- One of the two outermost live conductors in a tier of busbar trunking, on the left or the right; carries 1,000 A.
- Datum: mid-length, on the bar's middle plane inside the housing; y along, x away from the stack's middle.
- Inside the housing it lies film-wrapped against its neighbour, middles 4 mm apart, film 0.5 mm a side. It must stay straight to y = ±402, past the steel flanges at the housing ends.
- At both ends a joint pack grips a flat tip, 3 x 110 mm, whose middle plane is at x = 19.5. The tip ends at y = ±495, and its last 38 mm are bare and tinned.
- Resistance at most 0.060 mΩ/m at 20 °C.
- Film is wound on it, over the bends too.
- 12,000 a year.

The 4 mm pitch less two layers of film leaves 3 mm for metal, the same as the tip, so one flat bar runs from end to end. Its section is 328 mm². Copper gives 17.24/328 = 0.053 mΩ/m; aluminium would give about 0.087 and fail.

I cut drawn half-hard ETP bar, offset both ends on a CNC bender and tin the whole piece. The bar stays straight past y = 404, shifts 19.5 mm between bend corners at y = 407 and 439, a slope of 31°, and runs straight again to the tip.

The bends have a radius of 8 mm on the centre line, or 6.5 mm inside, more than twice the thickness. The narrow edges are fully round, since a sharp corner would cut the film.

Both ends shift to the same side, so the bar turned over serves the opposite side of the stack.

The model, in build123d:

```python
"""Outer bar."""

from build123d import *

LENGTH = 800
BAR_WIDTH = 110
BAR_THICK = 3
WRAP = 0.5
TIP_PITCH = 17
THROAT = 7
KNEE = 39
TIP = 95
BEND_R = 8  # on the centre line
STACK_PITCH = BAR_THICK + 2 * WRAP
INNER_OFFSET = (TIP_PITCH - STACK_PITCH) / 2
OUTER_OFFSET = 3 * INNER_OFFSET
thick = BAR_THICK
offset = OUTER_OFFSET
reach = TIP
skin = 0

far = [(0, LENGTH / 2 + THROAT), (offset, LENGTH / 2 + KNEE), (offset, LENGTH / 2 + reach)]
with BuildPart() as bar:
    with BuildLine() as path:
        FilletPolyline(*[(x, -y) for x, y in reversed(far)], *far, radius=BEND_R)
    with BuildSketch(Plane.XZ.offset(LENGTH / 2 + reach)):
        with Locations((offset, 0)):
            SlotOverall(BAR_WIDTH + 2 * skin, thick + 2 * skin, rotation=90)
            if skin:
                SlotOverall(BAR_WIDTH, thick, rotation=90, mode=Mode.SUBTRACT)
    sweep(path=path.wire())

result = bar.part
```
